- Holds two small light sensors where cleaned strips leave a chamber for a magazine.
- Datum: on the flat end face of the chamber's base, at the height of the strip's underside, 33 behind the strip's rear edge.
- The end face reaches from 30 to 55 below the datum, with M4 threads 47 below, at 4 in front and 8 behind.
- Sensor one watches the magazine's wall: M3 screw 22 in front, 36 below.
- Sensor two looks forwards across the gap at the strip's edge: M3 screw 0.5 above the datum.
- Each sensor's head stands 7 from its back. It must look out past a side panel whose outer face is 8 from the end face, and keep clear of a table's screws at 11.
- Strips and feed arms pass in front; nothing may reach them.
- Clean, dry air; 40 a year.

Both sensors look along or across the same plane, so no bend is needed: a flat plate on the base's end face does it. Its thickness follows from the heads. They must end between 8 and 11 from the face and are 7 high, so the plate may be 1 to 4; I take 3, which puts them at 10 and gives an M3 screw six turns of thread.

The foot is 47 long and 25 high, as high as the end face. It holds the lower sensor and two M4 screws. An upright 18 wide rises from it to 8 above the strip's underside and carries the second sensor. Its front edge is 24 behind the strip, and the foot's nose stays 30 below the strip's level.

The sensors weigh a few grams, so there is no load to speak of. 304 needs no paint beside clean strips. The plate is laser cut, tapped in a jig and tumbled, with corners of 3 mm radius.

CAD program (OpenSCAD, mm):

```openscad
// Outlet sensor bracket.

$fn = 96;

CLEARANCE_M4 = 4.5;
TRACK_Z = 848;
STRIP_T = 1;
BASE_Z = 818;
BASE_T = 25;
GATE_Y = 408;
GATE_T = 3;
GATE_HALF = 9;
GATE_SENSORS = [[386, 812], [GATE_Y, TRACK_Z + STRIP_T / 2]];  // one looks out at the end of the magazine's rear wall, one across the gap at the strip's edge
GATE_TOP = TRACK_Z + 8;
OUTLET_BRACKET_SCREWS = [for (y = [404, 416]) [y, BASE_Z - 17]];

SENSOR_D = 3;
CORNER_R = 3;

sole = BASE_Z - BASE_T - TRACK_Z;
step = BASE_Z - TRACK_Z;
top = GATE_TOP - TRACK_Z;
screws = [for (p = OUTLET_BRACKET_SCREWS) p - [GATE_Y, TRACK_Z]];
sensors = [for (p = GATE_SENSORS) p - [GATE_Y, TRACK_Z]];
nose = sensors[0][0] - GATE_HALF;
end = screws[1][0] + 8;


// Rounds the inner corners, then the outer ones.
module rounded(r) {
    offset(r = r) offset(delta = -r)
        offset(r = -r) offset(delta = r)
            children();
}


module holes(points, d) {
    for (p = points)
        translate(p) circle(d = d);
}


rotate([90, 0, 90])
    linear_extrude(height = GATE_T)
        difference() {
            rounded(CORNER_R)
                polygon([
                    [nose, sole], [end, sole], [end, step], [GATE_HALF, step],
                    [GATE_HALF, top], [-GATE_HALF, top], [-GATE_HALF, step], [nose, step]
                ]);
            holes(screws, CLEARANCE_M4);
            holes(sensors, SENSOR_D);
        }
```
